Conveyor sections stand on their own legs and are bolted end to end, so the joint only keeps them in line. This part closes the end of a side rail and takes the joint bolts.

- The rail is a channel, 101.6 mm deep and 38.1 mm wide, of 5.7 mm steel, with 5.7 mm inside bend radii and its open side outward. The part stays in it for good, flush with its end.
- Measured from the rail's inner face and underside, two M10 bolts pass at 21.9 mm outward, 22.2 and 79.4 mm up.
- The neighbour's bolts may lie up to 4 mm off, either way across the line.
- The part must not stand out past the channel's toes.
- Needed: 400 a year.

The job is a flat plate that fills the channel, so I laser cut it from S235 and fold nothing. Using the rail's own 5.7 mm thickness gives an even weld and one sheet for both.

It is 32.4 mm wide, from the web to the toes, and 89.6 mm high, which leaves 0.3 mm at each flange to slip it in before welding. The two corners at the web have a 6.3 mm radius, because square ones would ride up on the channel's 5.7 mm bends.

The bolt holes are slots 19 × 11 mm, lying across the line. A 10 mm bolt can move 4.5 mm either way in them, which covers the neighbour's error. Each slot is centred in the plate's width, with 6.7 mm of steel at both ends.

The part in CadQuery (millimetres):

```python
"""Free coupling."""

import cadquery as cq

IN = 25.4
RAIL_T = 5.7  # 4 gauge
CLEAR = {4: 4.5, 5: 5.5, 6: 6.6, 8: 9, 10: 11, 12: 13.5, 20: 22}
FLANGE = 1.5 * IN
FREE_RAIL_H = 4 * IN
COUPLING_SLOT, COUPLING_PLAY = 19, 0.3
COUPLING_SLOT_Z = (0.875 * IN, 3.125 * IN, 4.125 * IN)


def stiffener(depth):
    """A plate that fills the section of a side channel."""
    return (
        cq.Workplane("XY", origin=(RAIL_T, 0, depth / 2))
        .box(
            FLANGE - RAIL_T,
            RAIL_T,
            depth - 2 * (RAIL_T + COUPLING_PLAY),
            centered=(False, True, True),
        )
        .edges("|Y and <X")
        .fillet(RAIL_T + 2 * COUPLING_PLAY)
    )


depth = FREE_RAIL_H
slots = 2

slot_cutter = (
    cq.Workplane("XZ")
    .pushPoints([((FLANGE + RAIL_T) / 2, z) for z in COUPLING_SLOT_Z[:slots]])
    .slot2D(COUPLING_SLOT, CLEAR[10])
    .extrude(RAIL_T, both=True)
)

result = stiffener(depth).cut(slot_cutter)
```
